A brass disc with three objectives turns on this pivot under a microscope.
- Datum: the flat boss on which the disc turns.
- The disc has a 4 mm bore through a 1.8 mm web. Below the web, a counterbore of 8 mm diameter opens downwards.
- A coil spring, 7.6 mm outside with 0.6 mm wire, sits in the counterbore. It must be held at 3.2 mm length, where it presses the disc up with 6.6 N.
- The boss has an M2.5 thread 4.8 mm deep, opened out to 2.7 mm for the first 0.75 mm.
- Objective collars leave 9 mm diameter free below the disc.
- The spring's length must be right without adjustment, and the disc must turn with little play.
- We need 20,000 a year.

To set the spring without adjustment, the screw must stop against the boss by itself, so it has a shoulder. Its length is web plus spring: 1.8 + 3.2 = 5.0 mm. It can be driven tight while the disc stays free.

The shoulder is 3.96 mm in diameter, 0.04 mm under the disc's bore. The 7.6 mm head covers the whole spring and keeps inside the 9 mm between the collars. It is domed, 1.4 mm high, with a 0.8 mm slot.

The M2.5 end is 4 mm long, and its thread stops one pitch short of the shoulder, because a rolled thread can't run right up to it. The plain part lies in the opened mouth of the hole, so the shoulder seats fully. About 3.2 mm of thread engages, plenty for 6.6 N and a child's push.

It is cold headed from low-carbon steel, thread rolled and nickel plated, which suits the quantity and needs no turning.

CAD program (FreeCAD, mm):

```python
"""Turret screw, drawn upside down: its head is up, and the boss's face is at z = -5."""

import FreeCAD as App
import Part
from FreeCAD import Vector

PITCH = {1.6: 0.35, 2: 0.4, 2.5: 0.45, 3: 0.5, 4: 0.7}
DISC_BORE = 4
DISC_WEB = 1.8
SPRING_L = 3.2
TURRET_SCREW_HEAD, TURRET_SCREW_THREAD = (7.6, 1.4), (2.5, 4)


def slot_width(head):
    return round(head[0] / 9, 1)


def shoulder_screw(head, d, length, thread):
    """A domed head on z = 0, a plain shoulder, and a rolled thread that stops one pitch short of it."""
    (head_d, head_h), (m, thread_l) = head, thread
    blank, end = m / 2 - 0.325 * PITCH[m], -length - thread_l

    dome = Part.makeCylinder(head_d / 2, head_h)
    rim = [e for e in dome.Edges if e.BoundBox.ZMin > head_h / 2]
    dome = dome.makeFillet(0.7 * head_h, rim)

    shoulder = Part.makeCylinder(d / 2, length, Vector(0, 0, -length))
    run_out = Part.makeCylinder(blank, PITCH[m], Vector(0, 0, -length - PITCH[m]))
    shank = Part.makeCylinder(m / 2, thread_l - PITCH[m], Vector(0, 0, end))

    width = slot_width(head)
    slot = Part.makeBox(2 * head_d, width, head_h, Vector(-head_d, -width / 2, head_h / 2))
    return dome.multiFuse([shoulder, run_out, shank]).cut(slot)


TURRET_SCREW = (TURRET_SCREW_HEAD, DISC_BORE - 0.04, DISC_WEB + SPRING_L, TURRET_SCREW_THREAD)

result = shoulder_screw(*TURRET_SCREW)
Part.show(result)
```
